Two flanged pivot pins in each robot carry a link rod on pairs of tapered roller bearings. How far a pin's flange stands off its casting sets the bearings' preload. I need the spacer for that gap.

From the pin's axis: the pin is 80 mm in diameter where it enters the casting, its flange 116 mm. Six M8 screws on a 98 mm circle, evenly spaced, clamp the flange with about 20 kN each. The casting's milled seat is at least 122 mm across.

The nominal gap is 1 mm, and the fitter adjusts it in steps of 0.05 mm. He must be able to change the spacer with the pin and bearings in place; the screws may come out. Grease and damp are present. At 1,000 machines a year this makes 2,000 joints.

A closed ring could only be changed by drawing the pin. So each spacer is two half rings that slide in from opposite sides under the loosened flange.

Each half has a 114 mm outside diameter, 1 mm inside the flange's rim, and an 81 mm bore, which clears the pin by 0.5 mm. It is cut 0.5 mm short of the centre line, so the halves never meet and ride up on each other.

Three 9 mm holes per half match the M8 screws, and the split runs between holes. Once the screws are in, the halves can't creep out.

The clamped area of a pair is about 4,600 mm². Six screws give 120,000 / 4,600 = 26 MPa, so the thickness holds.

Stainless 304 shim stock comes rolled to close thickness and won't rust, which would alter the preload. Laser cutting makes every thickness from one drawing; 1 mm is the nominal one.

The part in FreeCAD (millimetres):

```python
"""Pin shim."""

import math
import FreeCAD as App
import Part
from FreeCAD import Vector

CENTRE = (0, 0)
SHIM = 1
CLEAR = {4: 4.5, 5: 5.5, 6: 6.6, 8: 9, 10: 11, 12: 13.5, 16: 17.5, 20: 24}


def ring(d, count, start=0.0, about=CENTRE):
    """Points evenly round a bolt circle."""
    return [polar(d / 2, start + 360 * k / count, about) for k in range(count)]


def polar(r, angle, about=CENTRE):
    return about[0] + r * math.cos(math.radians(angle)), about[1] + r * math.sin(math.radians(angle))


PIN_FLANGE_D = 116
PIN_D = 80
PIN_RING = (98, 6)


def half_shim(outside, bore, thickness, hole, places):
    x = 0.5
    ro, ri = outside / 2, bore / 2
    yo, yi = math.sqrt(ro**2 - x**2), math.sqrt(ri**2 - x**2)
    profile = Part.Wire([
        Part.Arc(Vector(x, -yo, 0), Vector(ro, 0, 0), Vector(x, yo, 0)).toShape(),
        Part.LineSegment(Vector(x, yo, 0), Vector(x, yi, 0)).toShape(),
        Part.Arc(Vector(x, yi, 0), Vector(ri, 0, 0), Vector(x, -yi, 0)).toShape(),
        Part.LineSegment(Vector(x, -yi, 0), Vector(x, -yo, 0)).toShape(),
    ])
    shim = Part.Face(profile).extrude(Vector(0, 0, thickness))
    holes = [Part.makeCylinder(hole / 2, thickness + 2, Vector(px, py, -1)) for px, py in places if px > x]
    return shim.cut(holes)


result = half_shim(PIN_FLANGE_D - 2, PIN_D + 1, SHIM, CLEAR[8], ring(*PIN_RING))
Part.show(result)
```
